- Outer surround of a kettle's water gauge; it keeps the window pulled against its seal for life.
- Datum: the shell's outer face at the gauge's centre, 136.5 mm above the table; outlines as seen level from behind the kettle, depths square to the shell.
- Shell: 0.6 mm steel with an upright round-ended slot, 83 × 15 mm. Its outer radius falls from 80.5 mm at 93 mm height to 51.4 mm at 180 mm.
- Pane: polypropylene, 80.7 × 12.7 mm, 1 mm proud of the shell. From 0.8 mm behind its front it is 0.2 mm larger on every side. Its flange begins 1.5 mm below the datum.
- A silicone gasket inside, squeezed 0.5 mm, pushes the pane inward.
- Water near 100 °C, steam, hard-water deposits.
- No loose fasteners; 200,000 a year.

The pane's small step suggests an ultrasonic shear joint, and for that both sides should be the same plastic. The frame is therefore polypropylene, injection moulded and parted along its curved back.

Outside it is 87 × 19 mm and 1 mm thick, flush with the pane, and it laps 2 mm over the shell round the slot. Behind, a spigot 1 mm wide enters the slot with 0.15 mm of play. The opening fits the pane's first 0.8 mm, which guides it, then melts into the 0.2 mm step over a depth of 1.3 mm. The spigot reaches 1.1 mm in and stops 0.4 mm above the pane's flange, leaving room for the flash. The weld has to resist the gasket for years, so samples need leak tests after hot cycling.

The model, in FreeCAD:

```python
"""Gauge frame. Welded down over the pane's step while the gasket is held squeezed; the room under its spigot takes the flash.

The origin is on the kettle's axis at table height, with z up; the frame lies on the -x side.
"""

from math import copysign, cos, tan
import FreeCAD as App
import Part
from FreeCAD import Vector

WAIST_R = 83
WAIST_Z = 54
TOP_Z = 207
SHELL = [(WAIST_R, WAIST_Z, 0), (WAIST_R, 102, 210), (48.9, 185, 120), (46, TOP_Z, 3), (0, TOP_Z, 0)]
GAUGE_Z, GAUGE_L, GAUGE_PROUD = 136.5, 81, 1  # the water gauge behind the handle
GAUGE_W = 13
GAUGE_LAP = 3
SPIGOT_T = 1
SPIGOT_DEEP = 1.1


def beside(line, gap):
    """The same line of corners, moved to its left."""
    points = [Vector(u, 0, v) for u, v, _ in line]
    normals = [Vector(a.z - b.z, 0, b.x - a.x).normalize() for a, b in zip(points, points[1:])]
    moved = []
    for p, (_, _, radius), a, b in zip(points, line, normals[:1] + normals, normals + normals[-1:]):
        q = p + (a + b) * (gap / (1 + a.dot(b)))
        moved.append((q.x, q.z, radius and max(radius - gap * copysign(1, b.cross(a).y), 0)))
    return moved


def vessel(gap=0):
    """All that lies inside the shell's outer face, or a face that far inside it."""
    line = beside(SHELL, gap)
    points = [Vector(u, 0, v) for u, v, _ in line]
    foot = Vector(0, 0, WAIST_Z)
    end = points[0]
    edges = [Part.makeLine(foot, end)]
    for before, p, after, (_, _, radius) in zip(points, points[1:], points[2:], line[1:]):
        a, b = (p - before).normalize(), (after - p).normalize()
        half = a.getAngle(b) / 2
        setback = radius * tan(half)
        start = p - a * setback
        middle = p + (b - a).normalize() * (radius / cos(half) - radius)
        edges.append(Part.makeLine(end, start))
        end = p + b * setback
        edges.append(Part.Arc(start, middle, end).toShape())
    edges += [Part.makeLine(end, points[-1]), Part.makeLine(points[-1], foot)]
    return Part.Face(Part.Wire(edges)).revolve(Vector(0, 0, 0), Vector(0, 0, 1), 360)


def layer(outer, inner):
    """What lies between two depths under the shell's outer face."""
    return vessel(outer).cut(vessel(inner))


def gauge(grow):
    """The gauge's outline, or one that much larger, drawn out through the wall behind the handle."""
    x = -40
    r = GAUGE_W / 2 + grow
    bottom = GAUGE_Z - (GAUGE_L - GAUGE_W) / 2
    top = GAUGE_Z + (GAUGE_L - GAUGE_W) / 2
    outline = Part.Wire([
        Part.makeLine(Vector(x, r, bottom), Vector(x, r, top)),
        Part.Arc(Vector(x, r, top), Vector(x, 0, top + r), Vector(x, -r, top)).toShape(),
        Part.makeLine(Vector(x, -r, top), Vector(x, -r, bottom)),
        Part.Arc(Vector(x, -r, bottom), Vector(x, 0, bottom - r), Vector(x, r, bottom)).toShape(),
    ])
    return Part.Face(outline).extrude(Vector(-50, 0, 0))


PANE = -0.15

result = (
    gauge(GAUGE_LAP).common(layer(-GAUGE_PROUD, 0))
    .fuse(gauge(PANE + SPIGOT_T).common(layer(0, SPIGOT_DEEP)))
    .cut(gauge(PANE))
)
Part.show(result)
```
